The thumb of a robot hand is swung by a small servo. A grip on the thumb would bend the servo's shaft, so this part gives the thumb a second bearing on the far side. Zero is the outer face of the thumb's arm; heights run away from the servo.

- The arm is 4 mm thick and lies on the servo's horn. The horn is 14 mm across and has two M2 threads on a 10 mm circle; the arm has matching holes.
- Second bearing: a fixed aluminium bore of 4.03 mm, from height 6 to 12. Its block overhangs the arm, so all that turns beside the axis must stay below 6.
- Motion: 0 to 90 degrees at 90 degrees a second.
- Side load at the bearing: about 90 N.
- Yearly need: 120.

The part is a flange with a journal. The flange has the horn's 14 mm diameter and two 2.4 mm holes, so the horn's own M2 screws clamp spindle, arm and horn together. It is 3 mm thick. With 2 mm screw heads the stack ends at height 5, which passes under the bearing block with 1 mm to spare.

Nothing on the part centres the flange, though. The 2.4 mm holes let it sit 0.2 mm off the servo's axis, and the bore leaves the journal only 0.035 mm on each side, so a spindle tightened off centre would bend the very shaft that it should spare. Before the bearing block goes on, the journal must be set true to the servo's axis within 0.03 mm. With the screws just nipped, the servo swings through its 90 degrees, and the flange is tapped over until a dial gauge on the journal, held first from one side and then square to that, reads the same at both ends of the swing to 0.03 mm. Then the screws are tightened and both readings repeated.

Above the flange a 5.8 mm neck rises to 5.7, just short of the block. The journal follows, 3.96 mm in diameter, and fills the bore up to 12. Bending is worst where it starts: 90 N at 3.3 mm is 0.3 N m, or about 49 MPa in a 3.96 mm section.

C45 takes that easily and wears less than aluminium would in an aluminium bore. Turning makes flange and journal true to each other in one chucking, and the two holes are drilled afterwards.

The part in CadQuery (millimetres):

```python
"""Thumb spindle. Clamped on the thumb's arm by the horn's screws. Its far end runs in the thumb post, so that a grip doesn't bend the servo's shaft"""

import cadquery as cq

CLEAR = {2: 2.4, 2.5: 2.9, 3: 3.4, 4: 4.5, 5: 5.5, 6: 6.6, 8: 9, 10: 11}
SLIP = 0.04  # the journal is turned so much under its nominal diameter
SWING_Z = 34
HORN_D = 14
HORN_PCD = 10
THUMB_ARM = 4
JOURNAL_D = 4
THUMB_POST = (44, 50)
EDGE = 0.3

low, high = (z - SWING_Z - THUMB_ARM for z in THUMB_POST)

# flange, shoulder and journal
piece = (
    cq.Workplane("XY")
    .circle(HORN_D / 2)
    .extrude(3)
    .edges("%CIRCLE")
    .chamfer(EDGE)
    .faces(">Z")
    .workplane(origin=(0, 0, 0))
    .circle(5.8 / 2)
    .extrude(low - 0.3 - 3)
    .faces(">Z")
    .edges()
    .chamfer(EDGE)
    .faces(">Z")
    .workplane(origin=(0, 0, 0))
    .circle((JOURNAL_D - SLIP) / 2)
    .extrude(high - (low - 0.3))
    .faces(">Z")
    .edges()
    .chamfer(EDGE)
)

# the horn's screws
result = (
    piece.faces("<Z")
    .workplane(origin=(0, 0, 0))
    .pushPoints([(0, HORN_PCD / 2), (0, -HORN_PCD / 2)])
    .hole(CLEAR[2])
)
```
